Needed: one housing for the control board on a field rover's deck.

- Datum: the board's centre in plan, x right, y to the rear; heights from the deck.
- Board: 68 x 54 x 1.6 mm, with 12 mm square notches at its corners and 3.2 mm holes at x ±17, y ±22. Parts on top need up to 14 mm, soldered pins below 3 mm.
- The deck has M3 threads at x ±30, y ±25. The case must come off from above without being opened.
- A USB plug, 11 x 8 mm, enters from the left at y 3, its middle 5 mm above the board.
- A plug 20 mm wide enters at the middle of the right edge, with two 3 mm cable looms over it.
- Encoder plugs leave upward in a row at y -11.6, within x ±30. A button at x 3, y 10 is pressed from above.
- Another case begins at y 32.
- Dry and dusty, in the sun; no load but the cables' pull.

The deck screws lie within the case's outline and must be reached from above. I give the case four corner recesses down to a 4 mm foot, each with 4.5 mm round the screw's axis, and the board's notches make room for their walls.

The case is a hood, 74 x 60 x 24 mm, with 2 mm walls and an open underside. Four posts hang from the roof and the board is screwed up against them, 6 mm over the deck. That clears its pins and screw heads and leaves 14.4 mm above it.

A filament print, made roof down, would want support for the four feet, which overhang their recesses. Sintered PA12 needs none, and a single piece pays for no mould.

The roof has a 64 x 8 mm slot for the encoder plugs and a 10 x 6 mm hole for the button. The right wall's window is 26 x 13 mm, so the looms pass over the plug. These openings let dust in.

The left wall's window is 13 x 10 mm, for 1 mm all round the USB plug. A window of the plug's very size, 11 x 8 mm, would leave no clearance, and the plug would jam or not go in. The gap lets in some dust too.

The model, in CadQuery:

```python
"""Control case."""

import math
import cadquery as cq

SIDES = (-1, 1)
CLEAR = {2: 2.4, 2.5: 2.9, 3: 3.4, 4: 4.5}
PILOT = 2.3  # for 2.9 tapping screws
BOARD_T = 1.6
CASE = (74, 60, 24)
CASE_WALL = 2
CASE_SCREWS = (60, 50)
CASE_FOOT = 4
CASE_SCALLOP = 4.5
CONTROL_HOLES = (34, 44)
CONTROL_Z = 6
USB_Y, USB_Z, USB_PLUG = 3, 12.6, (11, 8)
USB_GAP = 1  # all round the plug, in the wall's window
ENCODER_PLUG = (11, -11.6)  # from the control board's middle
CONTROL_WINDOW = (26, 13)
CASE_CORNERS = [(a * CASE_SCREWS[0] / 2, b * CASE_SCREWS[1] / 2) for a in SIDES for b in SIDES]
CONTROL_POSTS = [(a * CONTROL_HOLES[0] / 2, b * CONTROL_HOLES[1] / 2) for a in SIDES for b in SIDES]


def scallops(reach, z):
    """The four corner recesses from z up, grown by reach round the screws."""
    return (
        cq.Workplane("XY", origin=(0, 0, z))
        .pushPoints([(x + math.copysign(10, x), y + math.copysign(10, y)) for x, y in CASE_CORNERS])
        .rect(20 + 2 * reach, 20 + 2 * reach)
        .extrude(height)
        .edges("|Z")
        .fillet(reach)
    )


width, length, height = CASE
case = (
    cq.Workplane("XY")
    .rect(width, length)
    .extrude(height)
    .edges("|Z")
    .fillet(3)
    .faces(">Z")
    .edges()
    .fillet(1.5)
)
cavity = (
    cq.Workplane("XY")
    .rect(width - 2 * CASE_WALL, length - 2 * CASE_WALL)
    .extrude(height - CASE_WALL)
    .cut(scallops(CASE_SCALLOP + CASE_WALL, 0))
)
case = case.cut(cavity).cut(scallops(CASE_SCALLOP, CASE_FOOT))

bosses = cq.Workplane("XY", origin=(0, 0, CONTROL_Z + BOARD_T)).pushPoints(CONTROL_POSTS)
case = case.union(bosses.circle(3.2).extrude(height - CONTROL_Z - BOARD_T - 1))
case = case.cut(bosses.circle(PILOT / 2).extrude(10))
case = case.cut(cq.Workplane("XY").pushPoints(CASE_CORNERS).circle(CLEAR[3] / 2).extrude(CASE_FOOT))

# over the encoder plugs
case = case.cut(cq.Workplane("XY").box(64, 8, 2 * CASE_WALL).translate((0, ENCODER_PLUG[1], height)))
# over the boot button
case = case.cut(cq.Workplane("XY").box(10, 6, 2 * CASE_WALL).translate((3, 10, height)))
case = case.cut(
    cq.Workplane("XY")
    .box(2 * CASE_WALL, *[size + 2 * USB_GAP for size in USB_PLUG])
    .translate((-width / 2, USB_Y, USB_Z))
)
# the control plug, and the encoder looms over it
case = case.cut(
    cq.Workplane("XY")
    .box(2 * CASE_WALL, *CONTROL_WINDOW, centered=(True, True, False))
    .translate((width / 2, 0, CONTROL_Z + 1))
)

result = case
```
